Lower half of a 25-slide microscope box. Heights are from the bench, plan sizes from the box's centre.

- **Slides:** 25, each 76 x 26 x 1 to 1.2 mm, loaded from above. Keep the middle 50 mm of their faces clear and leave 7 mm of glass to grip.
- **Lid:** its 85 x 103 mm rim rests at 16.5 mm. Its mouth is 83.1 x 101.1 mm inside, narrows upward by 1° a side and is 5 mm deep. Four ribs at 30 mm either side of the middle, on the long sides, stand 0.42 mm inward and press with about 3 N each. Its ceiling is at 30.3 mm.
- **Box below:** its lid has a 73 x 93 mm crown, corner radius 6 mm, 0.8 mm high, sides sloped 15°.
- **Next box:** identical, joined by lowering, with lids on.
- **Load:** 20 N down through the lid's rim.
- **Surroundings:** -80 to 70 °C, soapy water, 70% ethanol.
- **Quantity:** 100,000 a year, at low cost.

Slots, neck and joint in one cheap piece point to injection moulding. Impact polystyrene shrinks little and toughens the fins and hooks, though it loses much of that toughness at -80 °C.

- **Slots:** two rows of 24 floor fins at 4 mm pitch, with gaps of 1.7 mm at the floor. The rows are 56 mm apart and miss the specimen. Plain end walls could touch it in the first and last slots, so each end wall has two upright strips, 0.3 mm proud, at 28 to 36 mm either side of the middle. They leave 1.3 mm at the floor for the glass, and slope off into the wall 1 mm under the rim to lead it in. Kerbs 77.6 mm apart limit end play.
- **Heights:** the floor at 3.3 mm puts the glass at 29.3 mm, 1 mm under the lid. The rim at 21 mm leaves 8.3 mm to grip.
- **Neck:** 82.6 x 100.6 mm at the shoulder, for 0.25 mm of play a side. It is 1.1 to 1.3 mm thick, so it can spring under the lid's ribs.
- **Joint:** a dovetailed tongue 1.8 mm proud enters a recess 2.2 mm deep and clears the next lid by 0.4 mm. Pockets from below core the 4.3 mm thickness.
- **Foot:** a ring 1.1 mm high clears the crown's top by 0.3 mm.

The model, in build123d:

```python
"""Base."""

from math import radians, tan
from build123d import *

WIDTH, LENGTH, CORNER_R = 85, 103, 2.5  # outline where base and lid meet
SHOULDER_Z = 16.5
INNER_R, EDGE_R = 1, 0.8
ROOT_R = 0.4  # inside corners
DRAFT, FINE_DRAFT, STEP_DRAFT = 1, 0.6, 15
SHUT_OFF = 3  # draft where the mould's steel shuts on steel
CROWN_W = 73
CROWN_L = 93
CROWN_R = 6
CROWN_H = 0.8
WALL, NECK_H, NECK_R, SHOULDER = 2.4, 4.5, 0.5, 1.2
FLOOR, NECK_ROOT_R = 2.2, 0.3
STACK_GAP = 0.3  # between the floor and the crown below it
FOOT_H, FOOT_WALL, FOOT_PLAY = CROWN_H + STACK_GAP, 1.2, 0.3  # stacking foot
BODY_H, FLOOR_Z = SHOULDER_Z - FOOT_H, FOOT_H + FLOOR
TONGUE_L, TOOTH = 68, 2.2
TONGUE_GAP = 0.4  # to the recess's floor, so that the tongue passes the rim of the next box's shut lid
DOVETAIL, TOOTH_R = 45, 0.3  # it hooks at each end, over the whole height
TOOTH_TAPER, TOOTH_PLAY = 3, 0.2  # at each end; tongue and recess narrow downward alike, so they seat
POCKET_X, POCKET_W, POCKET_DEPTH, POCKET_END = 42, 2, 13.5, 1.8  # coring under the toothing
POCKETS, POCKET_WEB = 6, 1.2  # webs between the tongue's pockets bear the grip
RELIEF_L, RELIEF = 64, 1.2  # at the foot of the recess; it keeps the wall even behind the kerb
SLOTS, PITCH = 25, 4
FIN_T, FIN_H, FIN_R, FIN_ROOT_R = 2.3, 12, 0.7, 0.3
FIN_IN, FIN_TOP_IN, FIN_OUT = 28, 30.5, 36  # from the middle of the box
DOME_X, DOME_R, DOME_H = 34.3, 0.9, 0.2  # left on each fin by a cupped ejector pin; a slide's edge slips off it
SLOT_L, KERB_H, KERB_LEAD = 77.6, 3.5, 2  # kerbs at the foot of the long walls
STRIP, STRIP_LEAD = 0.3, 1  # two strips on each end wall; they hold the end slide's specimen off it


def lean(height, angle=DRAFT):
    return height * tan(radians(angle))


def outline(inset=0):
    RectangleRounded(WIDTH - 2 * inset, LENGTH - 2 * inset, max(CORNER_R - inset, INNER_R))


def crown(grow=0):
    RectangleRounded(CROWN_W + 2 * grow, CROWN_L + 2 * grow, CROWN_R + grow)


def make_dovetail(reach, play):
    """The tongue, standing out by reach from x = 0 and hanging from z = 0; with play, the room for it."""
    with BuildPart() as dovetail:
        for depth in (0, BODY_H):
            waist_x, waist_y = lean(depth) - TOOTH_R, TONGUE_L / 2 + play - lean(depth, TOOTH_TAPER)
            with BuildSketch(Plane.XY.offset(-depth)) as plan:
                # Each end is a rounded V: from the tip in to the waist, and out again into the wall
                end = [(waist_x + x, waist_y + lean(abs(x), DOVETAIL)) for x in (TOOTH_R - reach, 0, reach)]
                Polygon(*end[::-1], *[(x, -y) for x, y in end], align=None)
                fillet(plan.vertices(), TOOTH_R)
        loft(ruled=True)
    return dovetail.part


def make_relief():
    """The room that is cored out at the foot of the recess."""
    with BuildPart() as relief:
        with BuildSketch(Plane.XY.offset(FOOT_H)), Locations((WIDTH / 2, 0)):
            RectangleRounded(2 * RELIEF, RELIEF_L, EDGE_R)
        extrude(amount=FLOOR + KERB_H, taper=SHUT_OFF)
        fillet(relief.edges().group_by(Axis.Z)[-1], ROOT_R)
    return relief.part


def make_fin():
    with BuildPart() as fin:
        for z, inner in ((0, FIN_IN), (FIN_H, FIN_TOP_IN)):
            less = lean(z, FINE_DRAFT)
            with BuildSketch(Plane.XY.offset(z)), Locations(((inner + FIN_OUT - less) / 2, 0)):
                SlotOverall(FIN_OUT - less - inner, FIN_T - 2 * less)
        loft()
        fillet(fin.edges().group_by(Axis.Z)[-1], FIN_R)  # leads the slide in
        with Locations((DOME_X, 0, FIN_H + DOME_H - DOME_R)):
            Sphere(DOME_R)
    return fin.part


def make_strip():
    """A strip on the end wall, as wide as a fin is long; its top slopes off into the wall under the rim."""
    rim = SHOULDER_Z + NECK_H
    with BuildPart() as strip:
        for z, proud in ((FLOOR_Z - ROOT_R, STRIP), (rim - NECK_R - STRIP_LEAD, STRIP), (rim - NECK_R, -STRIP)):
            with BuildSketch(Plane.XY.offset(z)), Locations((0, LENGTH / 2 - WALL - lean(rim - z) - proud)):
                Rectangle(FIN_OUT - FIN_IN - 2 * lean(z), 2 * STRIP, align=(Align.CENTER, Align.MIN))
        loft(ruled=True)
    return strip.part


fin, strip, relief = make_fin(), make_strip(), make_relief()
tongue, recess = make_dovetail(TOOTH - TONGUE_GAP, 0), make_dovetail(TOOTH, TOOTH_PLAY)
underside, shoulder = Plane.XY.offset(FOOT_H), Plane.XY.offset(SHOULDER_Z)
with BuildPart() as base:
    # Body; both long sides lean the same way, so that joined boxes lie face to face
    with BuildSketch(shoulder), Locations((TOOTH / 2, 0)):
        Rectangle(WIDTH + TOOTH, LENGTH)
    extrude(amount=-BODY_H)
    draft(base.faces().filter_by(Axis.Z, reverse=True).sort_by(Axis.X)[:-1], shoulder, -DRAFT)
    draft(base.faces().sort_by(Axis.X)[-1], shoulder, DRAFT)
    fillet(base.edges().filter_by(Plane.XY, reverse=True), CORNER_R)
    fillet(base.edges().group_by(Axis.Z)[0], EDGE_R)
    # Toothing
    with Locations((-WIDTH / 2, 0, SHOULDER_Z)):
        add(tongue)
    with Locations((WIDTH / 2 + TOOTH, 0, SHOULDER_Z)):
        add(recess, mode=Mode.SUBTRACT)
    # Neck and room
    with BuildSketch(shoulder):
        outline(SHOULDER)
    extrude(amount=NECK_H, taper=DRAFT)
    fillet(base.edges(Select.LAST).group_by(Axis.Z)[0], NECK_ROOT_R)
    with BuildSketch(shoulder.offset(NECK_H)):
        outline(WALL)
    extrude(amount=FLOOR_Z - SHOULDER_Z - NECK_H, taper=DRAFT, mode=Mode.SUBTRACT)
    fillet(base.edges().group_by(Axis.Z)[-1], NECK_R)  # leads the lid on and the end slides in
    # Kerbs
    with BuildSketch(Plane.XZ):
        x, wall_x, top = SLOT_L / 2, WIDTH / 2 - WALL, FLOOR_Z + KERB_H
        Polygon((x, FLOOR_Z), (wall_x, FLOOR_Z), (wall_x, top + KERB_LEAD), (x + lean(KERB_H), top), align=None)
        mirror(about=Plane.YZ)
    extrude(amount=LENGTH / 2 - WALL, both=True)
    floor = base.faces().filter_by(Plane.XY).sort_by(Axis.Z)[1]
    fillet(floor.edges(), ROOT_R)
    # Coring of the tongue, the two blocks and the wall between them
    with BuildSketch(underside):
        pitch = (TONGUE_L - 2 * POCKET_END + POCKET_WEB) / POCKETS
        with Locations((-POCKET_X, 0)), GridLocations(0, pitch, 1, POCKETS):
            SlotOverall(pitch - POCKET_WEB, POCKET_W, rotation=90)
        span = recess.bounding_box().size.Y
        with Locations((POCKET_X, 0)), GridLocations(0, (LENGTH + span) / 2, 1, 2):
            SlotOverall((LENGTH - span) / 2 - 2 * POCKET_END, POCKET_W, rotation=90)
    extrude(amount=POCKET_DEPTH, taper=FINE_DRAFT, mode=Mode.SUBTRACT)
    fillet(base.edges(Select.LAST).group_by(Axis.Z)[-1], ROOT_R)
    add(relief, mode=Mode.SUBTRACT)
    # Foot
    with BuildSketch():
        crown(FOOT_PLAY + FOOT_WALL)
    extrude(amount=FOOT_H, taper=-STEP_DRAFT)
    with BuildSketch():
        crown(FOOT_PLAY)
    extrude(amount=FOOT_H, taper=STEP_DRAFT, mode=Mode.SUBTRACT)
    # Two rows of fins; the end walls close the first and the last slot
    with Locations((0, 0, FLOOR_Z)), GridLocations(0, PITCH, 1, SLOTS - 1), PolarLocations(0, 2):
        add(fin)
    fillet(base.edges(Select.LAST).group_by(Axis.Z)[0], FIN_ROOT_R)
    # Two strips on each end wall, in line with the fins
    with GridLocations(FIN_IN + FIN_OUT, 0, 2, 1), PolarLocations(0, 2):
        add(strip)

result = base.part
```
